- Opens the two handles of a crimper when the hand relaxes.
- Datum: the axis of a fixed 5.9 mm pin between the handles, y toward the nose.
- The handles pivot at (±22.3, 22.3). With their backs parallel, the backs' inner faces are at x = ±24.8 and present from y = -24 toward the tail.
- From there each handle turns 1° inward to shut and 10.5° outward to open.
- Free width between each handle's side walls: 8.56 mm.
- A cable slot starts at y = -6.3 on the centreline and must stay clear.
- Each handle needs at least 200 N·mm about its pivot when fully open.
- 10,000 full cycles or more, dry and lightly oiled; 50,000 a year.

The fixed pin invites a torsion spring: the coil sits round it and one leg pushes each handle outward. The coil's mean diameter is 9.2 mm in 1.6 mm wire. That clears the pin and reaches 5.4 mm from its axis, short of the cable slot. About 3.3 turns at 1.7 mm pitch stand 7.3 mm high, inside the 8.56 mm width.

The legs are 45 mm long and touch the backs near y = -38, where the back is full.

Over the whole swing the legs close by about 35°. At roughly 9 N·mm per degree that adds 320 N·mm to the spring's moment. I wind in about 155 N·mm of preload when open. The back then pushes on the leg's tip 36 mm off the coil's axis and 54 mm off the pivot: 155 / 36 = 4.3 N, or about 230 N·mm on the handle. Shut, 475 N·mm gives about 1,180 MPa, or 1,360 MPa on the coil's inner side with the factor of 1.15 for its curvature, to be proved by a life test. Spring steel wire, coiled, bent and blackened, suits it.

The model, in FreeCAD:

```python
"""Return spring, drawn loaded, with the handles 1.95° from shut.

Wind it with its legs about 46° further apart than drawn: 17° of preload and 29° of swing from open.
The origin is on the pin's axis, but y runs along one leg: turn the model 27.3° counterclockwise about z to bring y toward the nose."""

from math import atan2, cos, degrees, hypot, radians, sin
import FreeCAD as App
import Part
from FreeCAD import Vector

SIDE = 22.3
PIVOT_Y = 22.3
PIVOTS = [(SIDE, PIVOT_Y), (-SIDE, PIVOT_Y)]
STORED = 1.95
SKEW = 1
SHEET = 1.52
BEND = 2.3
BACK = 26.3
FOLD_X = BACK - SHEET - BEND
WIRE, COIL, COIL_PITCH, TURNS, LEG_Y = 1.6, 4.6, 1.7, 3, -38  # return spring


def turned(point, angle, about=(0, 0)):
    x, y, a = point[0] - about[0], point[1] - about[1], radians(angle)
    return about[0] + x * cos(a) - y * sin(a), about[1] + x * sin(a) + y * cos(a)


LEG_TIP = turned((FOLD_X + 0.8 * WIRE, LEG_Y), STORED - SKEW, PIVOTS[0])
LEG = (hypot(*LEG_TIP) ** 2 - COIL**2) ** 0.5
LEG_ROOT = degrees(atan2(LEG_TIP[1], LEG_TIP[0]) + atan2(LEG, COIL))
WRAP = 360 * TURNS + 180 - 2 * LEG_ROOT
COIL_H = COIL_PITCH * WRAP / 360

coil = Part.makeHelix(COIL_PITCH, COIL_H, COIL)
path = Part.Wire(
    [
        Part.makeLine(Vector(COIL, -LEG, 0), Vector(COIL, 0, 0)),
        coil.Edges[0],
        Part.makeLine(
            Vector(*turned((COIL, 0), WRAP), COIL_H),
            Vector(*turned((COIL, LEG), WRAP), COIL_H),
        ),
    ]
)

profile = Part.Wire(Part.makeCircle(WIRE / 2, Vector(COIL, -LEG, 0), Vector(0, -1, 0)))
result = path.makePipeShell([profile], True, False)
Part.show(result)
```
